At the top of a robot's swinging tow column sits a piece with two jobs: it joins the column's two plates round the upper journal, and it ends the swing at 65 degrees each way.

Datum: the swing axis, u rearward, and the underside of the fixed bridge just above. The plates stand 56 apart, are 8 thick and reach from u -64 to 18. Their M6 clearance holes are at u -44 and -18 and their 6 mm dowels at u -57 and 10, all 10 below the bridge. The journal is 20 across, with a 20.04 press seat.

Two fixed polyurethane buffers, 40 wide and 20 high, face rearward. With the column straight, their faces lie at u -53, centred 80 to each side and 13 below the bridge. If the tyres are steered until they slip, the stop must take 140 N m. 100 a year.

Stops on the plates themselves would need extra brackets, so I let the head grow two wings. It is milled from one piece of 6061, 16 high, which leaves 2 mm under the bridge.

Each wing's front face is cut at 65 degrees, so that it lies flat on its buffer at the end of the swing and covers the full 40 mm of width. The 140 N m give 140 / 0.08 = 1,750 N there, about 3 MPa on the rubber. An edge contact would cut into it.

The wings leave the body at u 26, 8 behind the plates' rear edges, so the plates stay plain. The neck there is 20 wide and sees about 65 MPa; a 6.5 mm radius rounds its inside corner, where the stop's force pulls.

Between the plates the head is a solid block with the journal's bore, two M6 threads a side, and dowel holes that are reamed with the plates to keep both journals in line.

The model, in CadQuery:

```python
"""Column head. The swing axis is x = y = 0, y is u, and z = 0 is the head's mid-height, 10 below the bridge."""

import math
import cadquery as cq

PITCH = {3: 0.5, 4: 0.7, 5: 0.8, 6: 1, 8: 1.25, 10: 1.5}
LEAD_IN = 0.5
TIGHT = 0.02  # on dowel holes
REAR_Y = 103
YAW_Y, YAW_SWING = 181, 65  # the swing ends before the hitch or a cart's bar reaches a tyre, at any height
YAW_BEARING = (20, 42, 12)  # 6004-2RS
BLOCK_T = 16
BLOCK_U = (-64, 18)
BLOCK_SCREWS_U = (-44, -18)
BLOCK_DOWELS_U = (-57, 10)
DOWEL_D = 6
DOWEL_SEAT = 9
BUFFER = (40, 25, 20)
BUFFER_AT = (80, 398)
WING_U = (26, 42)
WING_W = 16
WING_R = 6.5
GAP = 56


def cos(a):
    return math.cos(math.radians(a))


def sin(a):
    return math.sin(math.radians(a))


def tan(a):
    return math.tan(math.radians(a))


def swung(point, angle):
    a, b = point
    return a * cos(angle) - b * sin(angle), a * sin(angle) + b * cos(angle)


def plate(corners, thickness):
    """A polygonal plate about z = 0; a third number rounds that corner."""
    body = (
        cq.Workplane("XY", origin=(0, 0, -thickness / 2))
        .polyline([c[:2] for c in corners])
        .close()
        .extrude(thickness)
    )
    for c in corners:
        if len(c) > 2:
            body = body.edges("|Z").edges(cq.selectors.NearestToPointSelector((c[0], c[1], 0))).fillet(c[2])
    return body


def symmetric(*half):
    return [*half, *[(-c[0], *c[1:]) for c in half[::-1]]]


def bore(body, places_u, d, depth):
    """Blind holes in both sides of the block."""
    for s in (1, -1):
        body = body.cut(
            cq.Workplane("YZ", origin=(s * GAP / 2, 0, 0))
            .pushPoints([(u, 0) for u in places_u])
            .circle(d / 2)
            .extrude(-s * depth)
        )
    return body


def tapped(body, places_u, d, depth):
    """A blind thread, and its core hole three pitches deeper."""
    body = bore(body, places_u, d, depth)
    return bore(body, places_u, core_drill(d), depth + 3 * PITCH[d])


def core_drill(d):
    return round(d - PITCH[d] + 0.01, 1)


def column_holes(body):
    """The stub's seat, and the threads and dowels that keep the two stubs in line."""
    body = body.cut(
        cq.Workplane("XY", origin=(0, 0, -BLOCK_T / 2)).circle(YAW_BEARING[0] / 2).extrude(BLOCK_T)
    )
    body = (
        body.edges("%CIRCLE")
        .edges(cq.selectors.BoxSelector((-1, -1, -BLOCK_T), (1, 1, BLOCK_T)))
        .chamfer(LEAD_IN)
    )
    body = tapped(body, BLOCK_SCREWS_U, 6, 14)
    return bore(body, BLOCK_DOWELS_U, DOWEL_D - TIGHT, DOWEL_SEAT)


# At each end of the swing a wing lies flat on a buffer
def at_stop(x, back=0):
    return swung((x, REAR_Y + BUFFER[1] - YAW_Y + back), YAW_SWING)


(front, back), tip = WING_U, BUFFER_AT[0] + BUFFER[0] / 2 + 5
u = at_stop(tip)[1]
head = plate(
    symmetric(
        (GAP / 2, BLOCK_U[0]),
        (GAP / 2, front, WING_R),
        (at_stop(tip)[0] - (u - front) / tan(YAW_SWING), front, 4),
        (*at_stop(tip), 4),
        (*at_stop(tip, WING_W), 4),
        (GAP / 2 + 22, back + 10, 40),
        (GAP / 4, back, 40),
    ),
    BLOCK_T,
)
head = column_holes(head)

result = head
```
